A thin metal array, 19 mm wide and 0.5 mm thick, is laid by hand into a pocket 19.5 mm wide. Something soft has to push it against the far wall, so that it always lies in the same place under the robot's tips. About 1 N is enough; much more would make the array hard to lay in.

Take as datum the array's near edge when it touches the far wall, at the height of its underside. The pocket's near wall has a slot 22 mm long for your part, open down to the floor; it also cuts 0.7 mm into the seat under the array, inward of the datum. The floor to stand on is 14.5 mm below the datum and reaches 7.5 mm outward of it; above the floor there are 10 mm of room outward before the next seat. The pocket's walls rise 1 mm above the datum.

The array comes from straight above, many times a day. Everything is rinsed with 70% ethanol. Four per machine, 800 a year.

Since 1 N over half a millimetre needs a very soft spring, I use a plain rubber post that bends. EPDM stands ethanol, and a block glued to the floor has no gaps under it to trap liquid. In front of it there is one: below the array the seat stands only 0.2 mm from the post, and that gap holds some of each rinse until it dries.

The post is 8 mm thick, 18 mm long and 16.5 mm high. Its face stands 0.5 mm inside the array's edge, so the array pushes its top aside. With a modulus of about 3.5 MPa, bending gives 3 × 3.5 × (18 × 8³ / 12) × 0.5 / 14.75³ = 1.3 N, and shear lowers that a little. At 12 mm thick it would be well over twice as stiff.

The top stands 1.5 mm above the array and has a 1.3 mm chamfer. The array's edge lands on this slope and slides down to the upright face.

The profile, chamfer included, is cut in one pass from 18 mm sheet, so no mould is needed. The 18 mm length leaves 2 mm free at each end of the slot.

The model, in FreeCAD:

```python
"""Side pad. It presses the array against the pocket's far wall; the chamfer leads the array in.

The brief's datum lies at x = 9.5, z = 22; x points outward and z up.
"""

import FreeCAD as App
import Part
from FreeCAD import Vector

SEAT_LOW = 7.5
PAD_X, PAD_Y, PAD_L, PAD_TOP, PAD_LEAD = (9, 17), 33, 18, 24, 1.3  # solid rubber, drawn unbent: the array pushes its top 0.5 aside

x0, x1 = PAD_X
y0 = PAD_Y - PAD_L / 2
profile = Part.makePolygon([
    Vector(x0, y0, SEAT_LOW),
    Vector(x1, y0, SEAT_LOW),
    Vector(x1, y0, PAD_TOP),
    Vector(x0 + PAD_LEAD, y0, PAD_TOP),
    Vector(x0, y0, PAD_TOP - PAD_LEAD),
    Vector(x0, y0, SEAT_LOW),
])
pad = Part.Face(profile).extrude(Vector(0, PAD_L, 0))

result = pad
Part.show(result)
```
